A hoist's gear case needs its lid. It seals in the oil, which stands above two pinion shafts, and carries their outer ends.

Datum: the drum's axis on the joint face; x toward the girder, y up. Bearings: Ø62 × 16 at (19.2,−333.5) with up to 6 kN, and Ø90 × 23 at (65.7,−180.4) with up to 15 kN. Both slide in by hand, with 0.4 of end float. M12 screws: (−168,−361) (8,−466) (128,−410) (232,−180) (170,79) (0,187) (−170,79) (−180,−170) (−96,−421) (193,−300) (202,−51) (99,159) (−99,159) (−185,−44) (−176,−266). Ø10 dowels stand 9 proud at (75.5,−454.1) and (51.5,179.8). M16 × 1.5 plugs: filler (0,140), level (−120,−140), drain (10,−432).

The outline follows the case's wall and screw bosses. A 1 mm gasket lies between. 300 a year.

Shaft alignment and a tight joint decide this lid. It is sand-cast in grey iron, which machines well, damps gear noise and needs only a pattern at this number. The joint face, bearing seats and dowel holes are cut in one set-up, so the seats stand true to the dowels.

The plate is 20 mm thick, to press the gasket between screws up to 134 mm apart; spot faces 2 deep seat the heads. Bosses round the bearings rise to 26 and 33 mm and leave 8 mm of iron behind the seats. Three ribs stiffen the one with 15 kN. The seats are 0.015 mm over the bearings and 0.4 deeper than their width.

One dowel fits an Ø10.02 hole and places the lid. The other has a slot 12 mm long that points at the first, so it only aims, and the holes' distance isn't critical. Four lugs with Ø9 holes hold the casting on the mill.

CAD program (CadQuery, mm):

```python
"""Gear case lid."""

from math import acos, atan2, cos, degrees, dist, radians, sin, tan
import cadquery as cq

DRUM_X, DRUM_H = 760, 505
MOTOR_X, MOTOR_H = 870, 165
STAGES = ((2, 22, 103), (2.5, 17, 111), (4, 17, 79))  # normal module, pinion, wheel
HELICES = (15, 0, 0)  # the fast stage is helical, with a right-handed pinion
SLOW_SHAFT_ANGLE = -70
CASE_DEPTH = 146
CASE_WALL = 8
CASE_LID_T = 18
CASE_BLEND_R = 8
SHAFT_FLOAT = 0.4
RIB_T, RIB_R, RIB_EDGE_R = 9, 3, 2
LID_RIBS = {20: 135, 110: 135, 200: 135}
CASE_BOSS_D = 28
CASE_BOLT_OUT = 17
SPOT_FACE = (22, 2)
CASE_LUG_D = 36
CASE_LUG_OUT = 24
CASE_LUG_HOLE = (9, 16, 5)
CASE_DOWEL = 10
OIL_PLUG_THREAD = 16
LID_DOWEL_D, LID_SLOT_L, LID_SLOT_T = CASE_DOWEL + 0.02, 12, 11  # the first dowel places the lid; the second, in a slot, only aims it
BEARINGS = {6206: (30, 62, 16), 6308: (40, 90, 23)}
RING_PLAY = 0.015  # H7, where a standing outer ring slides into its seat by hand: the pinion shafts' four, held by case and lid
DRAFT = 1.2
POCKET_DRAFT = 2
CAST_R = 4


def polar(radius, angle, centre=(0, 0)):
    return centre[0] + radius * cos(radians(angle)), centre[1] + radius * sin(radians(angle))


def bearing_angle(a, b):
    """The direction from a to b."""
    return degrees(atan2(b[1] - a[1], b[0] - a[0]))


def belt(circles):
    """The outline drawn taut round (centre, radius) circles, listed anticlockwise."""
    pairs = list(zip(circles, [*circles[1:], circles[0]]))
    normals = [bearing_angle(a, b) - degrees(acos((ra - rb) / dist(a, b))) for (a, ra), (b, rb) in pairs]
    wire = cq.Workplane("XY").moveTo(*polar(circles[0][1], normals[-1], circles[0][0]))
    for k, ((a, ra), (b, rb)) in enumerate(pairs):
        sweep = (normals[k] - normals[k - 1]) % 360
        wire = (
            wire.threePointArc(polar(ra, normals[k - 1] + sweep / 2, a), polar(ra, normals[k], a))
            .lineTo(*polar(rb, normals[k], b))
        )
    return wire.wire().val()


def pitch_d(module, count, helix):
    return module * count / cos(radians(helix))


def cast_boss(d, foot, top, centre=(0, 0)):
    """With draft and a fillet, from a wall at z = foot."""
    lean = radians(POCKET_DRAFT)
    root = d / 2 + (top - foot) * tan(lean)
    tangent = CAST_R * tan(radians(45 - POCKET_DRAFT / 2))
    return (
        cq.Workplane("XZ", origin=(*centre, 0))
        .moveTo(0, foot - 1)
        .lineTo(root + CAST_R, foot - 1)
        .lineTo(root + CAST_R, foot)
        .lineTo(root + tangent, foot)
        .tangentArcPoint((root - tangent * sin(lean), foot + tangent * cos(lean)), relative=False)
        .lineTo(d / 2, top)
        .lineTo(0, top)
        .close()
        .revolve(360, (0, 0, 0), (0, 1, 0))
    )


def gear_centres():
    """The motor's, the fast and the slow shaft's, and the drum's axis."""
    first, second, third = (pitch_d(module, pinion + wheel, helix) / 2 for (module, pinion, wheel), helix in zip(STAGES, HELICES))
    motor, slow = (DRUM_X - MOTOR_X, MOTOR_H - DRUM_H), polar(third, SLOW_SHAFT_ANGLE)
    apart = dist(slow, motor)
    swing = degrees(acos((second ** 2 + apart ** 2 - first ** 2) / (2 * second * apart)))
    return motor, polar(second, bearing_angle(slow, motor) + swing, slow), slow, (0, 0)


INPUT, FAST, SLOW, OUTPUT = gear_centres()
CASE_ROOM = [(INPUT, 45), (FAST, 116), (SLOW, 149), (OUTPUT, 170)]


def round_case(out, *places):
    """Points so far outside the room of a shaft, at an angle."""
    return [polar(CASE_ROOM[k][1] + out, angle, CASE_ROOM[k][0]) for k, angle in places]


CASE_BOLTS = [*round_case(CASE_BOLT_OUT, (0, 200), (1, -95), (1, -35), (2, 0), (3, 25), (3, 90), (3, 155)), (-180, -170)]
CASE_LID_SCREWS = [(-96, -421), (193, -300), (202, -51), *round_case(CASE_BOLT_OUT, (3, 58), (3, 122)), (-185, -44), (-176, -266)]  # one between two bolts
CASE_DOWELS = round_case(CASE_BOLT_OUT, (1, -65), (3, 74))
CASE_LUGS = round_case(CASE_LUG_OUT, (1, -122), (2, -19), (3, 42), (3, 172))
SHAFT_BEARINGS = ((FAST, BEARINGS[6206]), (SLOW, BEARINGS[6308]))
OIL_PLUGS = [(0, 140), (-120, -140), (10, -432)]  # filler, level, drain; the output gear dips by 15, and its pinion runs in the oil, all but its top 5


def case_outline():
    """The wall with the bolts' and lugs' bosses blended in, at the joint face."""
    lean = tan(radians(DRAFT))
    sketch = (
        cq.Sketch()
        .face(belt([(centre, radius + CASE_WALL + CASE_DEPTH * lean) for centre, radius in CASE_ROOM]))
        .push(CASE_BOLTS + CASE_LID_SCREWS + CASE_DOWELS)
        .circle(CASE_BOSS_D / 2)
        .reset()
        .push(CASE_LUGS)
        .circle(CASE_LUG_D / 2)
        .reset()
        .clean()
    )
    wire = sketch.faces().val().outerWire()
    return wire.offset2D(CASE_BLEND_R)[0].offset2D(-CASE_BLEND_R)[0]


def add_rib(part, centre, angle, reach, boss_r, wall, top):
    """A rib with draft and rounded edges, from the boss at that centre outward, filleted into boss and wall."""
    rib = (
        cq.Workplane("XY", origin=(reach / 2 + 15, 0, wall - 1))
        .placeSketch(cq.Sketch().rect(reach - 30, RIB_T).vertices().fillet(CAST_R))
        .extrude(top - wall + 1, taper=POCKET_DRAFT)
        .faces(">Z")
        .edges()
        .fillet(RIB_EDGE_R)
        .rotate((0, 0, 0), (0, 0, 1), angle)
        .translate((*centre, 0))
    )

    def at_root(edge):
        """Where the rib meets the wall or the boss."""
        p = edge.Center()
        dx, dy = p.x - centre[0], p.y - centre[1]
        along = dx * cos(radians(angle)) + dy * sin(radians(angle))
        across = dy * cos(radians(angle)) - dx * sin(radians(angle))
        return (
            wall - 0.5 < p.z < top + 0.5
            and abs(across) < RIB_T / 2 + 1.5
            and boss_r - 2 < along < reach + 1
            and (p.z < wall + 0.01 or along < boss_r + 5)
        )

    return part.union(rib).edges().filter(at_root).fillet(RIB_R)


def lid_casting():
    top = CASE_LID_T + SPOT_FACE[1]
    part = cq.Workplane("XY").add(case_outline()).toPending().extrude(top, taper=DRAFT)
    for centre, (_, outer, width) in SHAFT_BEARINGS:
        part = part.union(cast_boss(outer + 24, top, width + 10, centre))
    slow_boss_r = BEARINGS[6308][1] / 2 + 12
    for angle, reach in LID_RIBS.items():
        part = add_rib(part, SLOW, angle, reach, slow_boss_r, top, top + 10)
    return part


def lid_bores():
    return [(centre, [(outer + RING_PLAY, width + SHAFT_FLOAT), (outer - 10, width + 2)]) for centre, (_, outer, width) in SHAFT_BEARINGS]


def lid_dowel_slot():
    """In the joint face, along the line through both dowels."""
    return (
        cq.Workplane("XY")
        .center(*CASE_DOWELS[1])
        .slot2D(LID_SLOT_L, LID_DOWEL_D, bearing_angle(*CASE_DOWELS))
        .extrude(LID_SLOT_T)
    )


def lug_seats():
    """The wide ends of the lugs' holes, with a conical bottom."""
    _, seat, depth = CASE_LUG_HOLE
    cutter = (
        cq.Workplane("XZ")
        .polyline([(0, 0), (seat / 2, 0), (seat / 2, depth), (0, depth + 0.3 * seat)])
        .close()
        .revolve(360, (0, 0, 0), (0, 1, 0))
        .val()
    )
    return cq.Workplane("XY").pushPoints(CASE_LUGS).eachpoint(lambda loc: cutter.moved(loc))


top = CASE_LID_T + SPOT_FACE[1]
part = lid_casting()
for centre, steps in lid_bores():
    for d, depth in steps:
        part = part.cut(cq.Workplane("XY").center(*centre).circle(d / 2).extrude(depth))

part = (
    part.copyWorkplane(cq.Workplane("XY", origin=(0, 0, top)))
    .pushPoints(CASE_BOLTS + CASE_LID_SCREWS)
    .cboreHole(13.5, *SPOT_FACE)
    .pushPoints(OIL_PLUGS)
    .cboreHole(OIL_PLUG_THREAD, *SPOT_FACE)
    .pushPoints(CASE_DOWELS)
    .hole(LID_DOWEL_D)
    .pushPoints(CASE_LUGS)
    .hole(CASE_LUG_HOLE[0])
    .cut(lid_dowel_slot())
    .cut(lug_seats())
)

result = part
```
